Two upright cross walls carry the camshaft that lifts a robot's load. From the shaft's axis, each takes a bearing housing with a 64 mm spigot, an 84 mm flange and four M5 screws on a 74 mm circle at 45°, loaded with up to 4.9 kN downward. The front wall joins side beams at 182 mm on both sides, and both walls join 8 mm plates whose undersides lie 14 mm up, from 95 mm outward. The rear wall also holds the 16 mm spigot of a torque post, 108 mm left and 18 mm down, under 2.7 kN; the post's screw is tightened from the front. Two upright 10 mm lugs, 22 mm apart about the middle, are welded to the rear wall's lower edge, 41 mm down; through them the lift's rear end stands on a link. The front wall holds two 12 mm switches 50 mm right, 26 mm up and down. The load's carriage descends to 86 mm above the axis. Fixed frame parts reach 53 mm below it, and 34 mm below from 171 mm outward. Yearly: 400.

Both walls are cut to one pattern. The hole that holds the torque post at the rear lets the key through at the front, and the spare switch holes do no harm.

As a beam between the side beams, the front wall sees 4.9 kN x 364 mm / 4 = 446 N m. The section at the bore is the weak one: 9 mm of steel remains below and 12 mm above, about 75 mm apart. The moment becomes a pair of 6 kN forces there, or 66 MPa in the lower strip of a 10 mm plate. The housing's flange also bridges it.

The lower edge lies 41 mm under the axis and steps up to 12 mm toward the ends, over the frame parts there. Shoulders at 14 mm carry the 8 mm plates.

S235 is laser-cut and welded. The two 64 mm bores are then finished in line, since welding would leave them out of line.

CAD program (FreeCAD, mm):

```python
"""Bearing wall. Its origin is the camshaft's axis."""

import math
import FreeCAD as App
import Part
from FreeCAD import Vector


def sin(degrees):
    return math.sin(math.radians(degrees))


def cos(degrees):
    return math.cos(math.radians(degrees))


def circle_of(count, diameter, start=0.0):
    """Points on a bolt circle."""
    return [(diameter / 2 * cos(start + k * 360 / count), diameter / 2 * sin(start + k * 360 / count)) for k in range(count)]


RAIL_X = 192
EYE_T = 20
SHAFT_Z = 146
HOUSING_D = 64
HOUSING_BOLTS = circle_of(4, 74, 45)
WALL_T = 10
WALL_BOTTOM, WALL_TOP = 105, 190
SWITCH_AT = [(50, -26), (50, 26)]
SWITCH_D = 12
PLATFORM_X, PLATFORM_Z, PLATFORM_T = 95, 160, 8  # the platform's two side plates
TORQUE_AT = (-108, -18)
TORQUE_SPIGOT = (16, 8)


def outline(*corners):
    """A face in XY through corners (x, y) or (x, y, radius)."""
    ends, arcs = [], []
    for before, corner, after in zip((corners[-1], *corners), corners, (*corners[1:], corners[0])):
        p = Vector(corner[0], corner[1], 0)
        u = (Vector(before[0], before[1], 0) - p).normalize()
        v = (Vector(after[0], after[1], 0) - p).normalize()
        radius, half = (corner[2] if len(corner) > 2 else 0), math.degrees(u.getAngle(v)) / 2
        a, b = (p + w * (radius * cos(half) / sin(half)) for w in (u, v))
        ends.append((a, b))
        arcs.append([Part.Arc(a, p + (u + v).normalize() * (radius / sin(half) - radius), b).toShape()] if radius else [])
    edges = []
    for arc, (_, b), (a, _) in zip(arcs, ends, (*ends[1:], ends[0])):
        edges += arc + ([Part.makeLine(b, a)] if (a - b).Length > 1e-6 else [])
    return Part.Face(Part.Wire(edges))


def symmetric(*corners):
    """The outline whose right half has these corners."""
    return outline(*corners, *[(-c[0], *c[1:]) for c in reversed(corners)])


def hole(x, y, radius):
    """A cutter through the wall."""
    return Part.makeCylinder(radius, WALL_T, Vector(x, y, 0))


low, high, under, end = WALL_BOTTOM - SHAFT_Z, WALL_TOP - SHAFT_Z, PLATFORM_Z - SHAFT_Z, RAIL_X - EYE_T / 2
wall = symmetric((130, low, 20), (170, -12, 15), (end, -12), (end, under), (PLATFORM_X, under), (PLATFORM_X, under + PLATFORM_T), (66, high, 10)).extrude(Vector(0, 0, WALL_T))
holes = [hole(0, 0, HOUSING_D / 2)]
holes += [hole(x, y, 2.5) for x, y in HOUSING_BOLTS]
holes += [hole(x, y, SWITCH_D / 2 + 0.25) for x, y in SWITCH_AT]
# in the rear wall for the torque post, in the front wall for the key that tightens its screw
holes.append(hole(*TORQUE_AT, TORQUE_SPIGOT[0] / 2 + 0.2))

result = wall.cut(holes)
Part.show(result)
```
